- Takes the tool-turning drive through the middle of a hollow shaft in a robot's wrist.
- Datum: rear face of the tail bearing, positive forward.
- Tail bearing: 6 mm bore, 0 to 6 mm. The shaft must float in it.
- Spur wheel: 11 to 20 mm, hexagonal hole 8.15 mm across flats, then a 10.01 mm pilot bore from 17.5 mm. It must come off without a puller. An M8 × 1 nut, 4 mm high, clamps it from behind with 13 N m.
- Hollow shaft: from 22 mm, 10.4 mm bore.
- Front bush: 10.04 mm bore, 139.5 to 151.5 mm.
- Bevel pinion: from 153 mm, hexagonal hole 8 mm across flats, pressed on for good.
- Washers on the shaft, all for 10 mm: a wave washer and a 1 mm thrust washer between spur wheel and hollow shaft, 20 to 22 mm; a 1 mm thrust washer and a shim between front bush and bevel pinion, 151.5 to 153 mm. The wave washer draws the shaft back on the shim, which is 0.5 mm as drawn and picked from 0.2 to 0.8 mm.
- Torque 9 N m peak, reversing; about 210 rpm; in grease.
- 300 a year.

The hollow shaft leaves 10.4 mm, so this shaft is 9.99 mm thick and 161.5 mm long. It runs in the front bush and clears the bore by 0.2 mm all round.

Keyseats would cut deep into so thin a shaft. Hexagons carry the torque instead. The front one measures 8.02 mm and is a press fit in the bevel pinion. The rear one measures 8.05 mm and slips into the spur wheel's 8.15 mm. The wheel centres on the round journal and is clamped against the step at 17.5 mm.

In a circle inscribed in the hexagon, 9 N m makes about 90 MPa. The nut loads the shaft more: 13 N m pulls with about 8 kN, or 245 MPa in the 6.5 mm thread relief. That calls for 42CrMo4.

The tail is 5.99 mm and floats in its bearing, so the shaft's position can be set at the front. The shaft is turned from bright bar and threaded, the hexagons are milled, and the journals are ground.

The model, in CadQuery:

```python
"""Inner shaft. z points forward, and the brief's datum, the rear face of the tail bearing, lies at z = -182."""

import math
import cadquery as cq

FOREARM = 1248.5
TIGHT = 0.02  # oversize of the front hexagon, which is pressed into the bevel pinion

BAY_END = 1061.5
CASE_FOOT = 11

CASE_BACK = BAY_END - FOREARM
CASE_FLOOR = CASE_BACK + CASE_FOOT
TAIL_BEARING = (6, 19, 6)
TAIL_BACK = CASE_FLOOR - TAIL_BEARING[2]
J5_SPUR_Z0, J6_SPUR_Z0 = -154.5, -171
SHIM = 0.5
J5_TOE = -30.5
LOCKNUT = (15, 25, 5)
RELIEF = 1.5
HOLLOW_END = J5_SPUR_Z0 - LOCKNUT[2] - 0.5
THRUST_WASHER, WAVE_ROOM, WHEEL_NUT = (10.1, 16, 1), 1, (8, 13, 4)  # the nut's thread, flats and height
J6_HEEL, J6_HUB_END = J5_TOE + THRUST_WASHER[2] + SHIM, HOLLOW_END - THRUST_WASHER[2] - WAVE_ROOM
INNER_R = 4.995
INNER_NOSE = -20.5
INNER_HEX, WHEEL_HEX, J6_SHOULDER = 8, 8.15, J6_HUB_END - 2.5  # the bevel pinion is pressed on its hexagon; the spur wheel slips on, and the nut clamps it to the shoulder

INNER_THREAD = (WHEEL_NUT[0], CASE_FLOOR + 0.7, J6_SPUR_Z0)
THREAD_R = INNER_THREAD[0] / 2
THREAD_END = INNER_THREAD[2] + RELIEF
TAIL_R = TAIL_BEARING[0] / 2 - 0.005  # it floats in its bearing

# half section (r, z)
INNER_SHAFT = [
    (0, TAIL_BACK),
    (TAIL_R - 0.4, TAIL_BACK),
    (TAIL_R, TAIL_BACK + 0.4),
    (TAIL_R, INNER_THREAD[1]),
    (THREAD_R - 0.5, INNER_THREAD[1]),
    (THREAD_R, INNER_THREAD[1] + 0.5),
    (THREAD_R, INNER_THREAD[2]),
    (THREAD_R - RELIEF / 2, INNER_THREAD[2]),
    (THREAD_R - RELIEF / 2, THREAD_END),
    (INNER_R - 0.5, THREAD_END),
    (INNER_R, THREAD_END + 0.5),
    (INNER_R, INNER_NOSE - 0.8),
    (INNER_R - 0.8, INNER_NOSE),
    (0, INNER_NOSE),
]


def hexagon_cutter(across, z0, z1):
    """What to take off a round shaft to leave a hexagon with rounded corners from z0 to z1."""
    plane = cq.Workplane("XY", origin=(0, 0, z0))
    hexagon = plane.polygon(6, across / math.cos(math.radians(30))).extrude(z1 - z0).edges("|Z").fillet(0.5)
    return plane.circle(6).extrude(z1 - z0).cut(hexagon)


result = (
    cq.Workplane("XZ")
    .polyline(INNER_SHAFT)
    .close()
    .revolve(360, (0, 0), (0, 1))
    .cut(hexagon_cutter(WHEEL_HEX - 0.1, THREAD_END, J6_SHOULDER))
    .cut(hexagon_cutter(INNER_HEX + TIGHT, J6_HEEL, INNER_NOSE))
)
```
